This is the barrel of a counterbalance cylinder on a robot. A piston with a 70 mm seal and guide rings travels 242 mm in it, with oil at 56 to 85 bar on one side and air on the other, and a disc bursts at 150 bar. The barrel joins two steel blocks whose faces are 288 mm apart: the rear one has an 80 mm seat 12 mm deep, the front one an 80 mm seat 14 mm deep that goes on as a 72 mm bore. Both seats have a 0.5 mm chamfer at the mouth. The piston is put in through that front bore, and its seal mustn't be cut on the way. The joints must hold 27 kN of pull and never leak; 900 a year.

The blocks are steel and the joints must never leak, so the tube is welded to both, and mild steel suits that. It starts as cold-drawn tube, turned at both ends. The bore is honed after welding, because the heat would spoil a finished one.

The outside is 82 mm, which leaves a 6 mm wall on the 70 mm bore. At 85 bar the hoop stress is 8.5 x 35 / 6 = 50 MPa, and 88 MPa when the disc bursts.

Both ends are turned to 79.9 mm, 12 and 14 mm long. They slide into the blocks and centre them, and their ends stand on the floors of the seats, which sets the faces 288 mm apart. The small shoulders can't do that: their flats end at 81 mm, just where the chamfers of the seats end. The wall there is 5 mm, and 27 kN give 23 MPa along the tube.

At the front the bore opens from 70 to 72 mm over 3.7 mm. The seal comes through the block's wider bore and is squeezed in by this cone.

The part in CadQuery (millimetres):

```python
"""Cylinder tube, along Z with its front up. z = 0 is the cylinder's rear pivot, 100 behind the tube's rear end."""

import cadquery as cq

LEAD_IN = 0.5
spigot = lambda d: round(d - 0.05 - d / 3000, 2)  # slides into a bore of d, about H8/f7
TUBE_X = (112, 400)
CYLINDER_D = 82
PISTON_D = 70
TUBE_SEAT, TUBE_ENDS, BLOCK_BORE = 80, (100, 414), 72  # the tube reaches on through both welds

rear, front = TUBE_ENDS
seat_r, tube_r = spigot(TUBE_SEAT) / 2, CYLINDER_D / 2
piston_r, block_r = PISTON_D / 2, BLOCK_BORE / 2

outside = [
    (seat_r - LEAD_IN, rear),
    (seat_r, rear + LEAD_IN),
    (seat_r, TUBE_X[0]),
    (tube_r - LEAD_IN, TUBE_X[0]),
    (tube_r, TUBE_X[0] + LEAD_IN),
    (tube_r, TUBE_X[1] - LEAD_IN),
    (tube_r - LEAD_IN, TUBE_X[1]),
    (seat_r, TUBE_X[1]),
    (seat_r, front - LEAD_IN),
    (seat_r - LEAD_IN, front),
]
inside = [
    (piston_r + LEAD_IN, rear),
    (piston_r, rear + LEAD_IN),
    (piston_r, front - 4.5),
    (block_r, front - 0.8),
    (block_r, front - LEAD_IN),
    (block_r + LEAD_IN, front),
]

result = (
    cq.Workplane("XZ")
    .polyline(outside + inside[::-1])
    .close()
    .revolve(360, (0, 0, 0), (0, 1, 0))
)
```
